- Houses a motor driver board inside an arm link of an outdoor robot: sun, dust, showers.
- The board is 76 × 50 × 1.6 mm with holes on 68 × 42. Plugs stand 10 mm above it, and leads need another 10 to bend.
- The tray hangs between two parallel walls 56 mm apart. Datum: midway between them, at the tray's underside. Screws of 2.9 mm come through each wall at 4 mm height, 28 mm either side of the middle along the link.
- Along the link there is room for about 110 mm. A rod crosses the link 40.8 mm above the datum, and the tray with its 2.4 mm lid must pass under it.
- The leads leave through two rubber grommets at each end, one to five leads in each. The grommets fit a 10 mm hole in a 2.4 mm wall. The plugs are wider than the holes.
- A separate lid closes the top. Tongues under it, 9.5 mm wide and 4.5 mm deep, reach down to the grommets.
- Two are needed a year.

Two boxes a year with posts, lugs and notches inside are a job for the printer, and ASA stands the sun.

The link sets the width at 56 mm. With 2.4 mm walls that leaves 51.2 inside for the 50 mm board. The tray is 97 mm long, so the leads have 8 mm beyond each end of the board to turn down in.

Four 7 mm posts hold the board 10 mm up, which leaves their 2.4 mm pilot holes 8.4 mm of depth for thread-forming screws. Above the board there are 26 mm to the rim, enough for plugs and bent leads. With its lid the box is 40.4 mm high, and clears the rod by 0.4 mm. The corners are left solid for the lid's screws, and clear the board by 1.5 mm.

The plugs cannot pass a 10 mm hole, so each grommet sits in a notch open to the rim, its centre 8 mm down. The lead is laid in from above with its plug on, and a tongue of the lid shuts the notch over the grommet; a flat lid would let rain in there. Low lugs inside the long walls give the side screws 10 mm of plastic.

The part in CadQuery (millimetres):

```python
"""Board tray. Shuts dust and rain out from a driver board; its lid and the leads in its grommets are bedded in silicone."""

import cadquery as cq

PILOT = 2.4  # hole for a 2.9 thread-forming screw in a print
DRIVER_HOLES = (68, 42)
BASE_WALL = 2.4
GROMMET = (7.2, 10, 12.4)
GROMMET_DOWN = 8
FORE_HALF = 28
FORE_HOLES, TRAY_AT = (218, 274, 330, 400), 302
TRAY, TRAY_FLOOR, TRAY_BOARD_Z, TRAY_SCREW_Z, TRAY_LEAD = (97, 2 * FORE_HALF, 38), 1.6, 10, 4, 9  # the box round the elbow's and the wrist's driver board
STAND = (True, True, False)


def box_room(body, size, floor):
    """Hollows a printed box, and leaves a post in each corner."""
    l, w, h = size
    for room in ((l - 2 * BASE_WALL, w - 18), (l - 18, w - 2 * BASE_WALL)):
        body = body.cut(cq.Workplane("XY", origin=(0, 0, floor)).box(*room, h, centered=STAND).edges("|Z").fillet(1))
    return body


def grommet_notches(body):
    """Open to the top, so the leads go in with their plugs on."""
    z = TRAY[2] - GROMMET_DOWN
    leads = [(-TRAY_LEAD, z), (TRAY_LEAD, z)]
    rounds = cq.Workplane("YZ").pushPoints(leads).circle(GROMMET[1] / 2).extrude(TRAY[0], both=True)
    slots = (
        cq.Workplane("YZ")
        .pushPoints([(y, z + GROMMET_DOWN / 2) for y, z in leads])
        .rect(GROMMET[1], GROMMET_DOWN)
        .extrude(TRAY[0], both=True)
    )
    return body.cut(rounds).cut(slots)


TRAY_SCREWS = [x - TRAY_AT for x in FORE_HOLES[1:3]]
TRAY_POSTS = (TRAY[0] - 10, TRAY[1] - 10)

l, w, h = TRAY
tray = cq.Workplane("XY").box(l, w, h, centered=STAND).edges("|Z").fillet(3)
tray = box_room(tray, TRAY, TRAY_FLOOR)
tray = tray.union(
    cq.Workplane("XY")
    .pushPoints([(x, s * (FORE_HALF - 6)) for s in (-1, 1) for x in TRAY_SCREWS])
    .rect(8, 12)
    .extrude(TRAY_SCREW_Z + 3)
)
tray = tray.union(cq.Workplane("XY").rarray(*DRIVER_HOLES, 2, 2).circle(7 / 2).extrude(TRAY_BOARD_Z))

for spacing, z in ((DRIVER_HOLES, TRAY_BOARD_Z), (TRAY_POSTS, h)):
    tray = tray.cut(
        cq.Workplane("XY", origin=(0, 0, z))
        .rarray(*spacing, 2, 2)
        .circle(PILOT / 2)
        .extrude(-(TRAY_BOARD_Z - TRAY_FLOOR))
    )
for s in (-1, 1):
    tray = tray.cut(
        cq.Workplane("XZ", origin=(0, s * FORE_HALF, 0))
        .pushPoints([(x, TRAY_SCREW_Z) for x in TRAY_SCREWS])
        .circle(PILOT / 2)
        .extrude(s * 10)
    )
tray = grommet_notches(tray)

result = tray
```
